One part closes the gearbox and carries the front of its motor. Datum: joint face on the main axis, Z toward the motor; positions (across, up).
- Housing joint: R117 arch, sides to -150, tapering to ±58 at -200; land 12. M8 screws at ±41.3, 99.8; ±99.8, 41.3; ±108, -60; ±90, -161; ±54, -189. Fixed 8 mm dowels at ±107, -32.
- Shaft seal 47x7 from Z6, pressed in from the gear side.
- Bearing 62x16 from Z20, fitted from the motor side: 1.3 kN radial, 250 N thrust either way.
- Motor frame: face at Z91.5, register bore 184, 5 deep; four M8 bolts on a 210 circle at 45°.
- It must come off a stuck gasket with hand tools.
- Condensation in the motor must drain.
- Made 300 times a year.

The gear mesh and the motor's air gap both depend on this part, so I make it one stiff iron casting. Sand casting suits the number and the deep bell.

A dished plate with a 9 mm wall closes the gearbox, and a bell 198 mm across carries the motor frame on a 183.98 mm spigot, 4 mm long. The hub between them holds seal and bearing. The bearing sits against a shoulder, and a ring groove behind it takes thrust the other way. The seal's bore starts with a cone from 48.5 mm, so the rubber isn't cut.

The screws stand in lugs with flat seats at 24 mm, since the plate's rounded edge would leave part of each head without support. Two M8 threads beside the dowels take jacking screws. A 4 mm hole at the bottom of the bell lets water out.

CAD program (build123d, mm):

```python
"""Gear cover."""

from collections import namedtuple
from math import copysign, cos, pi, radians, sin, tan
from build123d import *

CUT = Mode.SUBTRACT
UP = (Align.CENTER, Align.CENTER, Align.MIN)
Bearing = namedtuple("Bearing", "bore outside width")
Clip = namedtuple("Clip", "groove thick slot")


def polar(r, angle):
    return r * cos(radians(angle)), r * sin(radians(angle))


def mirrored(points):
    """The points of one side, then those of the other, in order round the outline."""
    return points + [(-u, *rest) for u, *rest in reversed(points)]


STOCK, DRAFT, CAST_R = 3, 1, 4  # on castings
FIT = 0.01
SLIP, LEAD_IN = 0.02, 1  # play of outer rings, spigots and dowels; chamfer of the bearing bores
B6206 = Bearing(30, 62, 16)
IN_SEAL = Bearing(28, 47, 7)
CLIPS = {14: Clip(13.4, 1, 1.1), 22: Clip(21, 1.2, 1.3), 24: Clip(22.9, 1.2, 1.3), 30: Clip(28.6, 1.5, 1.6), 50: Clip(47, 2, 2.15), 62: Clip(65, 2, 2.15)}
JOINT_X = 80
BODY_R = 117
WALL = 9
LAND = 12
OUTLINE = [(BODY_R, -150), (58, -200)]  # lower corners of the cover joint
COVER_SCREWS = mirrored([polar(108, 67.5), polar(108, 22.5), (108, -60), (90, -161), (54, -189)])
COVER_DOWELS, COVER_JACKS = mirrored([(107, -32)]), mirrored([(107, -4)])
SCREW_M = 8
SCREW_HOLE = 9
SCREW_SPOT = 15
TAP_DEPTH = 19
EYE_R = 10
DOWEL_D = 8
DOWEL_HOLE = round(DOWEL_D + FIT + SLIP, 2)  # the cover slides onto dowels that stay in the housing
GASKET_GAP = 0.5
COVER_X, COVER_T, COVER_R, LUG_D, LUG_H, LUG_SEAT = JOINT_X + GASKET_GAP, 26, 12, 22, 31, 24
BELL_D, BELL_BORE, TIE_CIRCLE, TIE_BOSS = 198, 174, 210, 22
TIES = [polar(TIE_CIRCLE / 2, 45 + 90 * k) for k in range(4)]
SPIGOT_D, SPIGOT_L = 184, 4
WEEP_D, WEEP_Z = 4, 8  # drain hole at the bottom of the bell: its diameter, and its distance from the frame's face
HUB_D, HUB_FROM, HUB_TO, SEAL_Z, BEARING_Z = 82, 4, 44, 6, 20
IN_SEAL_MOUTH = 48.5  # of the cone that leads the input seal into its bore, ISO 6194
FRAME_X = 172
JACKET_D = 240


def disc(d, z0, z1, at=((0, 0),), mode=Mode.ADD):
    with Locations(*[(u, v, z0) for u, v in at]):
        Cylinder(d / 2, z1 - z0, align=UP, mode=mode)


def bore(d, z0, z1, at=((0, 0),)):
    disc(d, z0, z1, at, CUT)


def boss(d, z0, z1, at=((0, 0),), mode=Mode.ADD, draft=2 * DRAFT):
    """A cast cone, d across at z0, that narrows toward z1."""
    radii = [d / 2, d / 2 - abs(z1 - z0) * tan(radians(draft))]
    with Locations(*[(u, v, min(z0, z1)) for u, v in at]):
        Cone(*radii[::1 if z1 > z0 else -1], abs(z1 - z0), align=UP, mode=mode)


def rounded(corners):
    """A polygon of (u, v, radius)."""
    with BuildSketch(mode=Mode.PRIVATE) as sketch:
        with BuildLine():
            Polyline([c[:2] for c in corners], close=True)
        make_face()
        for u, v, *radius in corners:
            if radius:
                fillet(vertices().sort_by_distance((u, v, 0))[0], *radius)
    return sketch.sketch


def turned(profile):
    """The solid of revolution of (r, z, radius)."""
    with BuildPart(mode=Mode.PRIVATE) as body:
        with BuildSketch(Plane.XZ):
            add(rounded(profile))
        revolve(axis=Axis.Z)
    return body.part


def drafted(sketch, z0, z1, angle=DRAFT, edge=0):
    """A cast prism that narrows upward."""
    with BuildPart(mode=Mode.PRIVATE) as body:
        with BuildSketch(Plane.XY.offset(z0)):
            add(sketch)
        extrude(amount=z1 - z0, dir=(0, 0, 1))
        draft(faces().sort_by(Axis.Z)[1:-1], Plane.XY.offset(z0), angle)
        if edge:
            fillet(faces().sort_by(Axis.Z)[-1].edges(), edge)
    return body.part


def radial(angle, r, z):
    """A place on a cylinder, with z pointing outward."""
    return Location(Plane((*polar(r, angle), z), x_dir=(0, 0, 1), z_dir=(*polar(1, angle), 0)))


def bearing_seat(bearing, mouth, floor, v=0):
    """An H7 bore, with a lead-in at its mouth."""
    r = (bearing.outside + SLIP) / 2
    add(Pos(0, v) * turned([(0, mouth), (r + LEAD_IN, mouth), (r, mouth + copysign(LEAD_IN, floor - mouth)), (r, floor), (0, floor)]), mode=CUT)


def joint_outline():
    with BuildSketch(mode=Mode.PRIVATE) as sketch:
        with BuildLine():
            Polyline(mirrored([(BODY_R, 0), *OUTLINE]))
            CenterArc((0, 0), BODY_R, 0, 180)
        make_face()
        fillet(vertices().filter_by(lambda v: v.Y < -1), LAND + CAST_R)
    return sketch.sketch


def joint_opening():
    with BuildSketch(mode=Mode.PRIVATE) as sketch:
        add(joint_outline())
        offset(amount=-LAND)
        with Locations(*COVER_SCREWS, *COVER_DOWELS, *COVER_JACKS):
            Circle(EYE_R, mode=CUT)
        fillet(edges().filter_by(GeomType.CIRCLE).filter_by(lambda e: abs(e.radius - EYE_R) < 0.1).vertices(), CAST_R)
    return sketch.sketch


def cover_casting():
    top, dish = FRAME_X - COVER_X + SPIGOT_L + STOCK, COVER_T - WALL
    with BuildPart() as casting:
        add(drafted(joint_outline(), -STOCK, COVER_T))
        fillet(faces().sort_by(Axis.Z)[-1].edges(), COVER_R)
        for u, v in COVER_SCREWS:
            with BuildSketch(mode=Mode.PRIVATE) as lug:
                SlotCenterPoint((0.96 * u, 0.96 * v), (u, v), LUG_D)
            add(drafted(lug.sketch, -STOCK, LUG_H, edge=2))
        with BuildSketch(mode=Mode.PRIVATE) as bell:
            Circle(BELL_D / 2)
            with Locations(*TIES):
                Circle(TIE_BOSS / 2)
            fillet(vertices().filter_by(lambda v: Vector(v).length < BELL_D / 2 + 1 and abs(v.Y) > 1), CAST_R)
        add(drafted(bell.sketch, dish - 2, top))
        add(drafted(joint_opening(), -STOCK, dish, 2 * DRAFT, 3), mode=CUT)
        boss(HUB_D, dish, HUB_FROM)
        fillet(edges().filter_by(lambda e: abs(e.length - pi * HUB_D) < 0.1), CAST_R)
        add(turned([(0, HUB_TO), (HUB_D / 2, HUB_TO, 2), (HUB_D / 2 + 1, COVER_T, CAST_R), (BELL_BORE / 2 - 2, COVER_T, 2 * CAST_R),
                    (BELL_BORE / 2, top + 1), (0, top + 1)]), mode=CUT)
        boss(B6206.outside - 2 * STOCK, HUB_TO, BEARING_Z + STOCK, mode=CUT)
        boss(IN_SEAL.outside - 2 * STOCK, BEARING_Z + STOCK, HUB_FROM, mode=CUT)
    return casting.part


casting, face, clip = cover_casting(), FRAME_X - COVER_X, CLIPS[B6206.outside]
with BuildPart() as cover:
    add(casting)
    split(bisect_by=Plane.XY)
    split(bisect_by=Plane.XY.offset(face + SPIGOT_L), keep=Keep.BOTTOM)
    with BuildSketch(Plane.XY.offset(face)):
        Circle(JACKET_D / 2)
        Circle((SPIGOT_D - SLIP) / 2, mode=CUT)
    extrude(amount=SPIGOT_L, mode=CUT)
    bore(IN_SEAL.outside, 0, HUB_TO)
    with Locations((0, 0, HUB_FROM)):
        Cone(IN_SEAL_MOUTH / 2, IN_SEAL.outside / 2, SEAL_Z - HUB_FROM, align=UP, mode=CUT)
    bearing_seat(B6206, HUB_TO, BEARING_Z)
    bore(clip.groove, BEARING_Z + B6206.width, BEARING_Z + B6206.width + clip.slot)
    bore(SCREW_HOLE, 0, LUG_H, COVER_SCREWS)
    bore(SCREW_SPOT, LUG_SEAT, LUG_H, COVER_SCREWS)
    bore(DOWEL_HOLE, 0, COVER_T, COVER_DOWELS)
    bore(SCREW_M, 0, COVER_T, COVER_JACKS)
    bore(SCREW_M, face - TAP_DEPTH, face, TIES)
    with Locations(radial(270, BELL_D / 2, face - WEEP_Z)):
        bore(WEEP_D, -2 * WALL, 0)

result = cover.part
```
